The pedestal of a take-out robot has two upright side plates, which sway easily sideways. This part ties them together at two places.

Datum: the foot's top face and its middle.
- Side plates: 8 mm thick, inner faces 168 mm apart. They are 330 mm long at the foot and widen from 145 mm above it to 1,303 mm under the beam, mostly to one side.
- Under that long side a belly plate joins them. It starts 1 mm from the nearer tie, 140 mm above the foot, and closes a second hollow under the beam.
- The robot's beam lies across them, its underside 307 mm above the foot.
- The two ties stand with their mid-planes 91 mm either side of the foot's middle.
- Load: the robot's advance pushes the beam sideways with up to 620 N. It comes from a travelling carriage, up to 1,080 mm along the beam from the foot's middle, so the ties share it unevenly.
- Foot, beam, side plates and ties enclose a cell. The finished pedestal goes through a paint oven, so the cell must not be sealed.
- Indoor use, 600 pieces a year.

The job is to stop sway, so a full plate in shear is the direct answer. Without it, the two side plates bend as 8 mm strips 307 mm high. Taken as 330 mm long all the way up, each gives 12 x 210,000 x 14,080/307³ = 1,230 N/mm, so 620 N over the foot's middle would shift the beam by up to 0.25 mm; their wider upper part makes it less.

A plate 168 x 307 mm fills the opening and can be welded to side plates, foot and beam. The tie beside the belly plate must be welded to the beam before that plate goes in, which shuts off its top seam. With the push 1,080 mm out and no help from the side plates against twist, the nearer tie takes 620 x (1,080 + 91)/182 = 3,990 N. In 8 mm steel its shear, level with the 30 mm hole, is still only 3,990/(138 x 8) = 3.6 MPa. Strength does not set the thickness; I match the side plates so that the welds join equal sections.

S235 welds readily, and a laser cuts the outline and hole in one go with no bend. The 30 mm hole, 60 mm below the top edge, lets hot air out of the cell in the oven.

The model, in CadQuery:

```python
"""Cross plate. z = 0 is the foot's top face. x = 0 is the plate's own face, which stands at -95 or 87 from the foot's middle."""

import cadquery as cq

FOOT_T = 20
PEDESTAL_W = 184
PEDESTAL_T = 8
BEAM_H = 100
BEAM_Z = 377
BEAM_UNDER = BEAM_Z - BEAM_H / 2

half, high = PEDESTAL_W / 2 - PEDESTAL_T, BEAM_UNDER - FOOT_T

result = (
    cq.Workplane("YZ")
    .center(0, high / 2)
    .rect(2 * half, high)
    .extrude(PEDESTAL_T)
    .cut(cq.Workplane("YZ").center(0, high - 60).circle(30 / 2).extrude(PEDESTAL_T))  # vent
)
```
